Please design the cover between the carrying handle and the lid of our pool robot. It closes the top of the body, leaves room for fingers behind the handle, and gives the lid's latch something to hook under.

Datum: pool floor below the front axle, x across, y rearward, z up. The shell's opening is 289 mm wide. Its deck at z 192 is 3 mm thick, with 3.9 mm holes at (±124, 16) and (±112, 70). On it lies the 2.2 mm flange of the handle's insert, which forms the floor under the fingers. The flange ends at y 12, but for two lugs that run back to y 28 between x 58 and 74 on each side. The body's surface is z 229 at y −15, 236.5 at 15 and 242.5 at 45, and 11 to 13 lower at x 100. The handle's rear edge is at y −10 in the middle, and bends back to y 7 at x 140. The lid begins at y 74 for x 105, and has a tongue 99 mm wide that comes forward to y 48. The latch's hook, 26 mm wide, grips an edge at y 55 whose underside is at z 212.6, and pulls up with about 13 N. The latch's plate lies in the surface from y 23 to 49, is up to 97 mm wide, and dips by 6 mm at its front edge when it is pressed. A 5 mm light pipe ends below (92, 41). Sun and chlorine; 20,000 a year.

The cover is a 2.4 mm ASA skin, because it shows and lies in the sun.

Behind the handle it sinks into an oval dish without a floor, whose wall ends 0.6 mm above the insert. The dish leaves about 33 mm for the fingers between the handle and the latch's plate. From there a channel runs back to the lid. Its floor lies at z 215 and ends at the given edge, so the hook catches directly under the 2.4 mm skin and needs no separate catch. The channel's side walls stiffen that floor against the 13 N.

Four bosses stand on the deck and are screwed from below, so no screw shows on top. Their holes stop 4.5 mm under the surface, so each boss meets the 2.4 mm skin as a solid stub almost 8 mm across, and sink marks are likely there. The holes must run on to 2.8 mm under the surface. The walls round them are still 2.6 to 2.9 mm thick, so the mould's face also needs a texture to mask the sink that is left. A slot of 3.6 × 7 mm lets the lamp's light out. A round dish 34 mm across lies beside it. The brinks of the hollows are rounded by 2 mm, since hands pass over them. All outer edges lie in the mould's cavity, with the feed at a side edge.

The model, in CadQuery:

```python
"""Front cover."""

import math
import cadquery as cq


def mirrored(half):
    """A whole outline from its right half."""
    return [*half, *((-p[0], *p[1:]) for p in reversed(half) if p[0])]


def both(*spots):
    return [(side * x, y) for x, y in spots for side in (-1, 1)]


DRAFT = 0.6  # degrees, on walls, ribs and bores
WALL = 2.4  # covers, ducts
SEAM = 0.5  # gap between two covers
CORNER = WALL / 2
PILOT = {2.9: 2.35, 3.5: 2.85, 4.2: 3.4}
BOSS = {2.9: 6.0, 3.5: 7.2, 4.2: 8.6}
DOME_STEP = 30
DOME_ROWS = [(-75, 202, 10, 40, 300), (-45, 218, 10, 36, 300), (-15, 229, 9, 29, 300), (15, 236.5, 10, 17, 280), (45, 242.5, 12, 10, 230),
             (75, 246, 13, 8, 170),
             (105, 248, 14, 8, 120), (135, 249, 15, 8, 85), (165, 249, 16, 8, 60), (195, 248, 16.5, 8, 45), (225, 245.5, 17, 7, 38),
             (255, 241, 17, 6, 35),
             (285, 233, 16, 6, 35), (315, 221, 15, 6, 35)]
OPENING = [(144.5, -2), (144, 60, 900), (137, 150, 1400), (126, 250, 130), (106, 305)]
BAR_EDGE = [(180, 20), (105, -3.5, 330), (36, -10, 600)]
LID_EDGE = [(180, 97), (105, 74, 400), (49.6, 65, 7), (49.6, 48.5, 1)]
DECK = 192
INSERT = 2.2
BLANK, BLANK_D, BLEND = (119, 46), 34, 2
LAMP = (92, 41)
CATCH_Y, CATCH_Z = 55, 215  # rear edge and top of the floor that the hook goes under
COVER_SCREWS = both((124, 16), (112, 70))


def slope(degrees=DRAFT):
    return math.tan(math.radians(degrees))


def outline(corners, z=0, grow=0):
    """A closed wire round corners (x, y, radius), moved outward by grow."""
    spots = [cq.Vector(c[0], c[1], 0) for c in corners]
    hand = math.copysign(1, sum(a.cross(b).z for a, b in zip(spots, spots[1:] + spots[:1])))
    bends = []
    for k, corner in enumerate(corners):
        u, v = (spots[k] - spots[k - 1]).normalized(), (spots[(k + 1) % len(spots)] - spots[k]).normalized()
        tip = spots[k] + cq.Vector(u.y + v.y, -u.x - v.x, 0) * (hand * grow / (1 + u.dot(v)))
        turn = math.atan2(u.cross(v).z, u.dot(v))
        if len(corner) > 2 and corner[2]:
            r = max(corner[2] + grow * hand * math.copysign(1, turn), 0.3)
            reach = r * math.tan(abs(turn) / 2)
            middle = tip + (v - u).normalized() * (r * (1 / math.cos(turn / 2) - 1))
            bends.append((tip - u * reach, middle, tip + v * reach))
        else:
            bends.append((tip,))
    wire = cq.Workplane("XY", origin=(0, 0, z)).moveTo(bends[0][-1].x, bends[0][-1].y)
    for bend in bends[1:] + bends[:1]:
        wire = wire.lineTo(bend[0].x, bend[0].y)
        if len(bend) == 3:
            wire = wire.threePointArc((bend[1].x, bend[1].y), (bend[2].x, bend[2].y))
    return wire.close()


def prism(corners, z0, z1, grow=0, draft=0):
    """The outline at z0, carried to z1; it narrows on the way by the draft."""
    if not draft:
        return outline(corners, z0, grow).extrude(z1 - z0)
    ends = [outline(corners, z0, grow).val(), outline(corners, z1, grow - abs(z1 - z0) * slope(draft)).val()]
    return cq.Workplane(obj=cq.Solid.makeLoft(ends, True))


def rod(d, z0, z1, at=(0, 0), draft=DRAFT):
    """A round post, d across at z0; it narrows toward z1 by the draft."""
    high = z1 - z0
    return cq.Workplane(obj=cq.Solid.makeCone(d / 2, d / 2 - high * slope(draft), high, cq.Vector(*at, z0), cq.Vector(0, 0, 1)))


def boss(screw, tip, root, at):
    return rod(BOSS[screw], tip, root, at, -DRAFT)


def pilot(screw, mouth, floor, at):
    """The cored hole for a thread-forming screw, with its lead-in."""
    r = PILOT[screw] / 2
    return (
        cq.Workplane("XZ", origin=(*at, 0))
        .polyline([(0, mouth), (r + 0.4, mouth), (r, mouth + 0.5), (r - (floor - mouth) * slope(), floor), (0, floor)])
        .close()
        .revolve(360, (0, 0), (0, 1))
    )


def crown(x, y):
    """The dome's height over a place."""
    k = min(max(int((y - DOME_ROWS[0][0]) // DOME_STEP), 0), len(DOME_ROWS) - 2)
    near = DOME_ROWS[min(max(k - 1, 0), len(DOME_ROWS) - 4):][:4]
    weights = [math.prod((y - other[0]) / (row[0] - other[0]) for other in near if other is not row) for row in near]
    return sum(w * (top - fall * (math.hypot(x, ridge) - ridge) / (math.hypot(100, ridge) - ridge) - shoulder * (x / 150) ** 6)
               for w, (_, top, fall, shoulder, ridge) in zip(weights, near))


def dome(t=0):
    """All that lies under the top of the body."""
    def under(x, y):
        normal = cq.Vector(crown(x - 0.5, y) - crown(x + 0.5, y), crown(x, y - 0.5) - crown(x, y + 0.5), 1)
        return cq.Vector(x, y, crown(x, y) - t * normal.Length)

    wires = []
    for y, *_ in DOME_ROWS:
        top = cq.Edge.makeSpline([under(x, y) for x in range(-168, 169, 21)], parameters=list(range(17)))
        rest = cq.Wire.makePolygon([top.endPoint(), cq.Vector(168, y, 20), cq.Vector(-168, y, 20), top.startPoint()])
        wires.append(cq.Wire.assembleEdges([top, *rest.Edges()]))
    return cq.Workplane(obj=cq.Solid.makeLoft(wires))


def cover_form(t=0):
    """The dome with the finger dish, the latch's channel and the round blank sunk in it."""
    dish = (
        cq.Workplane("XY", origin=(0, -12, 190))
        .ellipse(81 + t, 16 + 1.15 * t)
        .workplane(offset=60)
        .ellipse(91 + t, 49 + 1.15 * t)
        .loft(ruled=True)
    )
    channel = prism(mirrored([(38, 0), (48.7, 42, 60), (48.7, 80)]), CATCH_Z - t, 255, t, -4)
    channel = channel.faces("<Z").edges().fillet(CORNER + t)
    blank = (
        rod(BLANK_D + 1.2 * t - 3, -t, 15, draft=-26)
        .faces("<Z").edges().fillet(CORNER + t)
        .rotate((0, 0, 0), (0, 1, 0), 19)
        .rotate((0, 0, 0), (1, 0, 0), 6)
        .translate((*BLANK, crown(*BLANK) - 3.4))
    )
    form = dome(t).cut(dish).cut(channel).cut(blank)
    if t:  # under the brink between dish and channel
        form = form.edges(cq.selectors.NearestToPointSelector((0, 19, CATCH_Z - t))).fillet(BLEND)
    top = max(form.faces().vals(), key=lambda face: len(face.innerWires()))
    rims = [edge for wire in top.innerWires() for edge in wire.Edges()]
    return form.newObject(rims).fillet(CORNER if t else BLEND)


plan = mirrored([(180, -30), *LID_EDGE[:3], (LID_EDGE[2][0], CATCH_Y + 0.2)])
before_bar_edge = prism(mirrored([(180, -90), *BAR_EDGE]), 120, 260, -2.5, -1.5)

cover = (
    cover_form()
    .cut(cover_form(WALL))
    .intersect(prism(mirrored([(OPENING[0][0], -30), *OPENING[1:]]), DECK + INSERT + 0.6, 260, -SEAM - 0.3))
    .intersect(prism(plan, 250, 185, -SEAM - 0.1, -DRAFT))
    .cut(before_bar_edge)
)

under_skin = dome(WALL / 2)
for at in COVER_SCREWS:
    cover = cover.union(boss(3.5, DECK, 245, at).intersect(under_skin))
for at in COVER_SCREWS:
    cover = cover.cut(pilot(3.5, DECK, crown(*at) - 4.5, at))

lamp = cq.Workplane("XY", origin=(*LAMP, 215)).rect(3.6, 7).extrude(30).edges("|Z").fillet(1.7)
result = cover.cut(lamp)
```
